Radio noise must not leak through the side seams of an optical plug's metal housing, nor round the cable's metal anchor. Datum: tip x=0, underside z=0, centreline y=0; mm.
- Lower faces at z=3.25, upper faces 0.75 above them.
- Centreline of the free track on each side (x, |y|): (22, 8.15), (26.4, 8.15), (26.4, 4.1), (30.6, 4.1), (30.6, 6.55), (48.7, 6.55), (50.7, 4.75), (62.5, 4.75), (62.5, 3.1). From x=22 to x=26 it also presses down the edge of a 1.0 ± 0.1 board.
- Anchor at x=62.5: 4.9 wide, top z=6.5. Housing above it at z=7.25, beside it at |y|=3.1. Below z=3.25 the anchor is bedded in the lower half with silver epoxy.
- Four M2 screws close the housing; low closing force.
- Stuck to the upper half before closing.
- 0–70 °C, 200,000 a year.

A soft conductive part can follow both the seam and the step over the anchor, where a metal spring strip would need joints. So it is one transfer moulding in silicone with a conductive filler.

The bead is 0.7 mm wide and 1 mm high. In the 0.75 mm gap it is squeezed by a quarter. That keeps contact when the board is 0.1 mm thick or thin, and the narrow bead keeps the closing force low.

At x=62.5 the two beads join in an arch over the anchor. Its crown is also 1 mm thick for a 0.75 mm gap. Its legs are 0.8 mm wide and press on the anchor's sides. With the silver epoxy below, the shield closes all round. The arch is open downward, and the housing's upper half carries it straight down over the anchor. The flat underside gives the mould a simple parting face.

CAD program (CadQuery, mm):

```python
"""EMI gasket. Conductive bead along both seams, from the front screws to an arch over the anchor."""

import cadquery as cq

CARD_HALF = 16.4 / 2
CARD_T = 1
CARD_Z = 2.25
NECK, NECK_HALF, TAIL_X, TAIL_HALF = (26, 31), 3.7, 48, 6.3  # notches for the front screw bosses, and the tail
DRAFT = 1
PLAY = 0.1
CORNER = 0.7
SEAM = CARD_Z + CARD_T
ROOM_HALF = 4.35
ANCHOR_X = 62.5
NOTCH_W = 5
NOTCH_H = 4
SOFT_T = 1
SEAL_W, SEAL_BEND, SEAL_IN, SEAL_JOG, SEAL_FRONT, SEAL_TAIL = 0.7, 0.4, 0.4, 2, CARD_HALF - PLAY / 2, TAIL_HALF + 0.25
SEAL_X = 22  # the bead begins at the front screws, so that it doesn't prise the nose open
SEAL_PATH = [(SEAL_X, SEAL_FRONT), (NECK[0] + SEAL_IN, SEAL_FRONT), (NECK[0] + SEAL_IN, NECK_HALF + SEAL_IN), (NECK[1] - SEAL_IN, NECK_HALF + SEAL_IN),
             (NECK[1] - SEAL_IN, SEAL_TAIL), (TAIL_X + CORNER, SEAL_TAIL), (TAIL_X + CORNER + SEAL_JOG, ROOM_HALF + SEAL_IN), (ANCHOR_X, ROOM_HALF + SEAL_IN)]
CABLE_Z = 4.5


def seal_line(z):
    """The middle line of the bead, with its bends, along both sides of the module."""
    corners = [*SEAL_PATH, *[(x, -y) for x, y in SEAL_PATH[::-1]]]
    return cq.Wire.makePolygon([cq.Vector(x, y, z) for x, y in corners]).fillet(SEAL_BEND + SEAL_W / 2)


neck, top = NOTCH_W / 2 - PLAY, CABLE_Z + NOTCH_H / 2
middle = SEAM + SOFT_T / 2

bead = (
    cq.Workplane("YZ", origin=(SEAL_X, SEAL_FRONT, middle))
    .rect(SEAL_W, SOFT_T)
    .sweep(seal_line(middle))
)
arch = (
    cq.Workplane("XY", origin=(ANCHOR_X, 0, SEAM))
    .rect(SEAL_W, 2 * (neck + SEAL_W + PLAY))
    .extrude(top + SOFT_T - SEAM)
)
opening = (
    cq.Workplane("XY", origin=(ANCHOR_X, 0, SEAM))
    .rect(2 * SEAL_W, 2 * neck)
    .extrude(top - SEAM, taper=DRAFT)
)

result = bead.union(arch).cut(opening)
```
